- Holds the eye through which welding wire leaves a spool, on a robot's moving link arm.
- Datum: the spool's axis, with the link arm upright.
- Mount: a 6 mm steel plate. A tab on it reaches 124 to about 160 mm out from the axis and 16 to 66 mm up. The part lies on the plate's back; the spool, 300 mm across, turns on the front.
- Eye: a flat 6 mm steel plate with a 50 × 30 mm foot. The foot's seat is centred 267 mm out and 63 mm up, and faces outward along a line that rises 12°. The eye itself stands 98 mm to the side, in the spool's middle plane.
- Load: 300 N of wire pull at the eye if the wire jams.
- Weld spatter. 400 a year.

The eye's seat faces along the line that leads back to the plate's tab, so a straight bar joins the two. I saw it from 50 × 30 mm flat bar in 6061-T6, 138 mm long, with square ends. It is mounted at the 12° slope, so it needs no mitre or bend.

Strength isn't the question: 300 N across the bar, 122 mm from the mounting screws, bends it at 36,600 / 12,500 = 3 MPa, and the same pull along it, 98 mm to the side, at 29,400 / 7,500 = 4 MPa. The section comes from the screws. The two in the side are 30 mm apart, and carry the first moment as 36.6 / 0.03 = 1.2 kN each, within the grip of a tight M6. The same spacing on the end holds the eye's foot, which matches the bar's section.

All four threads are M6 and 13 mm deep, about twice the diameter, as aluminium needs. They are drilled in a jig, so the bar never goes on a mill. It is tumbled to take off the saw's burrs, then painted.

The model, in CadQuery:

```python
"""Wire guide. The origin is the middle of the bar's end at the plate, 132 mm out from the spool's axis and 34 mm up.
z runs along the bar to the eye's seat, rising 12 degrees as mounted, and y points to the plate."""

import math
import cadquery as cq

PITCH = {3: 0.5, 4: 0.7, 5: 0.8, 6: 1, 8: 1.25, 10: 1.5, 12: 1.75, 16: 2, 20: 2.5}


def grid(xs, ys):
    return [(x, y) for x in xs for y in ys]


def tap_drill(d):
    return round(d - PITCH[d] + 0.01, 1)


def drill_depth(d, depth):
    return depth + 2 * PITCH[d]


GUIDE = (50, 30, 138)
GUIDE_SCREWS = grid((-15, 15), [16])
WIRE_EYE_SCREWS = grid((-15, 15), [0])


def tapped(d, depth):
    """The room that a tapped hole takes, down along z from its mouth at the origin."""
    r, core, deep = d / 2, tap_drill(d) / 2, drill_depth(d, depth)
    tip = deep + core * math.tan(math.radians(31))
    return (
        cq.Workplane("XZ")
        .polyline([(0, 0.3), (r, 0.3), (r, -depth), (core, -depth), (core, -deep), (0, -tip)])
        .close()
        .revolve(360, (0, 0, 0), (0, 1, 0))
    )


size = GUIDE

piece = cq.Workplane("XY").box(*size, centered=(True, True, False))

eye_screw = tapped(6, 13)
for x, y in WIRE_EYE_SCREWS:
    piece = piece.cut(eye_screw.translate((x, y, size[2])))

screw = tapped(6, 13).rotate((0, 0, 0), (1, 0, 0), -90)
for x, z in GUIDE_SCREWS:
    piece = piece.cut(screw.translate((x, size[1] / 2, z)))

result = piece
```
